Provide the fixed shaft for the first compound gear behind a small robot's motor. An ABS boss holds it; its face is the datum. The boss's seat narrows from 2.52 to 2.47 mm over the first 3.3 mm and is 2.2 mm wide from there to a flat floor 11 mm deep. On the free side come the gear, 7.0 mm long with a bore of 2.7 mm, and then a removable collar with a bore of 2.6 mm, from 7.2 to 12.2 mm. Both slide on after the shaft is in. The tooth forces are about 9 N at 3.3 mm and 2 N at 6.1 mm, and the gear turns at 990 rpm in grease. A battery holder begins 15.5 mm out. 40,000 a year go into an indoor product.

Gear and collar slide on from the free end, so this shaft is plain there: 2.5 mm over its whole free length, with a chamfered tip. It ends 12.5 mm from the boss, just past the collar and 3 mm short of the battery holder.

The load is light. Where the seat begins to grip, 1.6 mm deep, the teeth bend it by 9 × 4.9 + 2 × 7.7 = 60 N mm, or 39 MPa, so the gear's bore sets the diameter.

One cold-heading blow in C10C steel reduces the tail and points both ends, which leaves only the knurl to roll. The knurl's crests measure 2.43 mm. They slip through the mouth and bite in the narrow part of the seat, while the mouth's deep end holds the full shank up to 0.025 mm tight and keeps it upright. The pin is pressed in until it stops on the floor, so its length needs no gauge. Zinc plating protects the steel.

The model, in OpenSCAD:

```openscad
// Gear pin. Its free tip is at Z = 0, and the boss's face at Z = 12.5.

$fn = 96;

knurl_pitch = 0.4;            // straight knurls, DIN 82 RAA
knurl_rise = knurl_pitch / 2; // on the diameter, from the blank to the crests; the blank is what is drawn
lead_in = 0.3;                // a knurled end has the smaller chamfer, and so a broad face to stop on
point = 0.2;
seat_y = 24;                  // the boss's face; sizes named *_y are distances from the robot's centre
pin_d = 2.5;
pin_grip = 3;
pin_depth = 11;
pin_crest_d = 2.43;
pin_tail_d = pin_crest_d - knurl_rise;
gear_pin_y = 11.5;            // its free tip

// Radius and length from a pin's free tip, for what is in the boss: the shank's end, a cone and the knurled tail.
function pin_tail(tip_y, boss_y) =
    let (
        r = pin_tail_d / 2,
        step = boss_y + pin_grip - tip_y,
        end = boss_y + pin_depth - tip_y
    )
    [[pin_d / 2, step], [r, step + lead_in], [r, end - point], [r - point, end], [0, end]];

function gear_pin_profile() =
    let (r = pin_d / 2)
    concat([[0, 0], [r - lead_in, 0], [r, lead_in]], pin_tail(gear_pin_y, seat_y));

// A round part from its half section.
module turned(points) {
    rotate_extrude()
        polygon(points);
}

turned(gear_pin_profile());
```
